Two of these, facing each other, pinch a moulding sprue. The datum is the pivot axis with the jaw shut: x outward, z to the tip.

- Pivot pin: 7.46 mm, between plates 18 mm apart that end at z = 7. The other jaw's pivot is at x = -13.
- Drive pin: 3.96 mm, at x = 17.4, z = -23.9, between links 10.2 mm apart.
- Shut, the jaws meet at x = -6.5, tips first. Each opens 17 degrees; tips then at least 20 mm apart.
- Reach at least z = 37.
- Grips 4 to 12 mm sprues at z = 30, or a 5 mm runner lying across.
- Worst load, closing empty: 430 N at the drive pin, outward and 8 degrees toward the tip.
- Greased pins, damp air, two million cycles.
- 6,000 a year.

Milling this from solid would turn a 364 g block into a part of about 47 g. At 6,000 a year it is investment cast in 42CrMo4 with its teeth, then bored, hardened to 42 HRC, honed and nickel plated.

The pad is 23 mm wide and 4.3 mm thick, from z = 11.5, clear of the plates, to 43.6. Its face leans back 0.6 degrees from the tip crest, so the tips meet first. Teeth are 0.8 mm deep at 2.35 mm pitch. A 3.7 mm round groove at z = 19 seats the runner on its edges. An 8.5 mm rib stiffens the back.

The pivot boss is 11.2 mm across, 1.8 mm clear of its neighbour, and 17.8 mm long for 0.2 mm of end play. Its wall is 1.85 mm.

The tail carries 430 N x 26 mm = 11.2 N m. It is 6 mm thick, deepens toward the pivot and blends into the boss with 4 mm radii. Its eye is 10 mm wide.

The part in build123d (millimetres):

```python
"""Jaw."""

from math import cos, radians, sin, tan
from build123d import *

MOUTH = 0.3  # chamfer at both mouths of the drive pin's hole
LEAD_IN = 0.5  # chamfer at both mouths of the pivot bore
PLATE_L = 64
PIVOT_SPAN = 13
PIVOT_D = 7.5
OPEN = 17
CREST_X = -PIVOT_SPAN / 2
TOE_IN = 0.6  # the teeth fall back toward the root, so that the tips of two castings always meet first
PAD_W, PAD_T, PAD_FROM, PAD_TO = 23, 4.3, 11.5, 43.6
PAD_TIP_R, PAD_ROOT_R, CAST_R = 5.5, 2.5, 0.8
TOOTH_PITCH, TOOTH_DEPTH, TOOTH_LAND, TEETH_ABOVE, TEETH_BELOW = 2.35, 0.8, 0.3, 10, 5
NOTCH_AT, NOTCH_D = 19, 3.7  # round groove for a runner that lies across the pad
RIB_W, RIB_KNEE, RIB_TO, RIB_TIP_H, RIB_TIP_R = 8.5, 18.5, 41.8, 2, 1
BOSS_D, BOSS_L = 11.2, 17.8
NECK_HALF = 5.5
TAIL_X, TAIL_Z, TAIL_W = 17.4, -23.9, 6
TAIL_OUTER = (5.4, 4)  # from the tail's centre line to its outer edge, at the pivot and at the eye
TAIL_INNER = (3.6, 0.8)
TAIL_ROOT_R, TAIL_FLANK_R = 4, 1.9  # blends into boss and eye: of the tail's edges, of its flanks
EYE_D, EYE_W = 8.4, 10
PIN_D = 4


def half_section(*corners):
    """Half the section of a round piece about z, from corners (radius, z)."""
    with BuildSketch(Plane.XZ) as section:
        Polygon(*corners, align=None)
    return section.sketch


def through_hole(d, length, mouth=MOUTH):
    """The room of a reamed or tapped hole with both mouths chamfered, centred on the origin."""
    r, end = d / 2, length / 2
    with BuildPart() as hole:
        revolve(half_section((0, -end), (r + mouth, -end), (r, mouth - end), (r, end - mouth), (r + mouth, end), (0, end)), Axis.Z)
    return hole.part


def jaw_rib():
    """The neck, upright when the jaw is open, and the rib that runs on from it up the pad's back."""
    back = CREST_X + PAD_T
    foot_x, foot_z = NECK_HALF * cos(radians(OPEN)), NECK_HALF * sin(radians(OPEN))
    knee_x = foot_x - (RIB_KNEE - foot_z) * tan(radians(OPEN))
    teeth_from = NOTCH_AT - NOTCH_D / 2 - TEETH_BELOW * TOOTH_PITCH
    with BuildPart() as rib:
        with BuildSketch(Plane.XZ) as side:
            Polygon((-NECK_HALF, 0), (foot_x, foot_z), (knee_x, RIB_KNEE), (back + RIB_TIP_H, RIB_TO), (CREST_X, RIB_TO),
                    (CREST_X, teeth_from + TOOTH_PITCH / 2), (-NECK_HALF, teeth_from + TOOTH_PITCH / 2), align=None)
            fillet(side.vertices().group_by(Axis.Y)[-1].sort_by(Axis.X)[-1], RIB_TIP_R)
        extrude(amount=RIB_W / 2, both=True)
        flanks = rib.faces().filter_by(Axis.Y).edges()
        fillet([e for e in flanks if e.center().X > CREST_X + PAD_T / 2 and e.center().Z > foot_z], CAST_R)
    return rib.part


def tail_flanks():
    """The room on both sides of the tail, rounded toward boss and eye."""
    run_out = 0.02
    with BuildPart() as room:
        with BuildSketch(Plane.XZ.offset(TAIL_W / 2)):
            Circle(PLATE_L)
            Circle(BOSS_D / 2 - run_out, mode=Mode.SUBTRACT)
            with Locations((TAIL_X, TAIL_Z)):
                Circle(EYE_D / 2 - run_out, mode=Mode.SUBTRACT)
        extrude(amount=EYE_W)
        fillet(room.faces().sort_by(Axis.Y)[-1].inner_wires().edges(), TAIL_FLANK_R)
        mirror(about=Plane.XZ)
    return room.part


def jaw_tail():
    flanks, eye = tail_flanks(), Vector(TAIL_X, TAIL_Z)
    out = Vector(-TAIL_Z, TAIL_X).normalized()
    with BuildPart() as tail:
        with BuildSketch(Plane.XZ) as side:
            Circle(BOSS_D / 2)
            with Locations(eye):
                Circle(EYE_D / 2)
            Polygon(-out * TAIL_INNER[0], eye - out * TAIL_INNER[1], eye + out * TAIL_OUTER[1], out * TAIL_OUTER[0], align=None)
            fillet(side.edges().filter_by(GeomType.LINE).vertices(), TAIL_ROOT_R)
        extrude(amount=EYE_W / 2, both=True)
        add(flanks, mode=Mode.SUBTRACT)
    return tail.part


rib, tail = jaw_rib(), jaw_tail()
pivot_hole, pin_hole = through_hole(PIVOT_D, BOSS_L, LEAD_IN), through_hole(PIN_D, EYE_W)
back, gap = CREST_X + PAD_T, TOOTH_PITCH - TOOTH_LAND
first = NOTCH_D / 2 + TOOTH_LAND + gap / 2
gaps = [NOTCH_AT + way * (first + k * TOOTH_PITCH) for way, count in ((1, TEETH_ABOVE), (-1, TEETH_BELOW)) for k in range(count)]
tip = max(gaps) - gap / 2
with BuildPart() as jaw:
    # Pad
    with BuildSketch(Plane.YZ.offset(CREST_X)) as pad:
        with Locations((0, PAD_FROM)):
            Rectangle(PAD_W, PAD_TO - PAD_FROM, align=(Align.CENTER, Align.MIN))
        fillet(pad.vertices().group_by(Axis.Y)[-1], PAD_TIP_R)
        fillet(pad.vertices().group_by(Axis.Y)[0], PAD_ROOT_R)
    extrude(amount=PAD_T)
    fillet(jaw.edges().group_by(Axis.X)[-1], CAST_R)
    # Rib, blended into the pad
    add(rib)
    fillet([e for e in jaw.edges(Select.NEW) if abs(e.center().X - back) < 0.01], CAST_R)
    # Teeth and runner groove, leaning about the tip's crest
    with BuildSketch(Plane.XZ), Locations(Location((CREST_X, tip), TOE_IN)):
        Rectangle(TOOTH_DEPTH, tip, align=Align.MAX)
        Rectangle(TOOTH_DEPTH, TOOTH_PITCH, align=(Align.MAX, Align.MIN))
        with Locations(*[(0, z - tip) for z in gaps]):
            Polygon((0, -gap / 2), (TOOTH_DEPTH, -TOOTH_LAND / 2), (TOOTH_DEPTH, TOOTH_LAND / 2), (0, gap / 2), align=None)
        with Locations((0, gap / 2)):
            Rectangle(TOOTH_DEPTH, TOOTH_PITCH, align=Align.MIN)
        with Locations((0, NOTCH_AT - tip)):
            Circle(NOTCH_D / 2)
    extrude(amount=PAD_W, both=True, mode=Mode.SUBTRACT)
    # Tail, pivot boss and eye
    add(tail)
    with Locations(Plane.XZ):
        Cylinder(BOSS_D / 2, BOSS_L)
        add(pivot_hole, mode=Mode.SUBTRACT)
        with Locations((TAIL_X, TAIL_Z)):
            Cylinder(EYE_D / 2, EYE_W)
            add(pin_hole, mode=Mode.SUBTRACT)

result = jaw.part
```
